- Covers an oil tank's drain valve against dirt, rain and knocks. Staff take it off once a year to draw a sample.
- The valve points straight out of the tank's front, with its axis 125 mm above the ground. Distances below count from the tank's face.
- Valve body: a flange of 48 diameter up to 6, a male thread M42x1.5 from 9 to 18, then a nose of 38 diameter up to 52. The oil's outlet is in the side of the nose.
- A plug in the nose seals the oil. Its head is at most 30 wide and ends at 66.
- No oil pressure reaches the cap.
- Room: 80 mm above the axis, where cooling fins begin, and 265 outward.
- -20 to 40 °C, outdoors. 300 a year.

The plug already seals the oil, so this is a protective cup without a gasket. It must swallow nose and plug and come off without tools.

It is turned from S235 bar and painted, as it sits low on the tank where it gets knocked. The outside is a plain cylinder of 48, level with the valve's flange. A hand can grip that, and with nothing to seal, hand-tight is enough.

The rim lands on the flange at 6. The M42x1.5 thread runs from there to 18 and so covers all the body's thread. A relief 3 mm wide follows, because the bore behind is narrower than the thread and the tool needs somewhere to run out.

That bore is 39, which clears the nose by 0.5 a side. It is 68 deep from the tank's face, 2 mm beyond the plug's head, and a floor of 4 closes it. At the relief the wall is 2.75 thick.

The part in build123d (millimetres):

```python
"""Drain cap."""

from math import copysign
from build123d import *

FINE = 1.5  # the fittings' pitch
RELIEF = 2  # a relief's width in pitches; a thread with one is (diameter, pitch, shoulder, free end)
DRAIN_THREAD = 42
DRAIN_CAP_D = 48
DRAIN_CAP_FROM = 6
DRAIN_CAP_THREAD_END = 18
DRAIN_CAP_END = 72
DRAIN_CAP_BORE = 39
DRAIN_CAP_ROOM = 68
DRAIN_FEMALE = (DRAIN_THREAD, FINE, DRAIN_CAP_THREAD_END + RELIEF * FINE, DRAIN_CAP_FROM)


def run_out(d, pitch, shoulder, end):
    """Where a thread ends and its relief begins."""
    return shoulder + copysign(RELIEF * pitch, end - shoulder)


def female(d, pitch, shoulder, end):
    start = run_out(d, pitch, shoulder, end)
    return [(d + 0.5, shoulder, start), (d, start, end)]


outside = [(DRAIN_CAP_D, DRAIN_CAP_FROM, DRAIN_CAP_END)]
inside = [(DRAIN_CAP_BORE, DRAIN_CAP_FROM, DRAIN_CAP_ROOM), *female(*DRAIN_FEMALE)]
edge = 1
chamfers = ()

with BuildPart() as piece:
    for steps, mode in ((outside, Mode.ADD), (inside, Mode.SUBTRACT)):
        for d, start, end in steps:
            with BuildSketch(Plane.XY.offset(start)):
                Circle(d / 2)
            extrude(amount=end - start, mode=mode)
        if edge and mode == Mode.ADD:
            rims = piece.edges().filter_by(GeomType.CIRCLE).sort_by(Axis.Z)
            chamfer([rims[0], rims[-1]], edge)
    for d, height, size in chamfers:
        chamfer(piece.edges().filter_by(GeomType.CIRCLE).sort_by_distance((d / 2, 0, height))[0], size)

result = piece.part
```
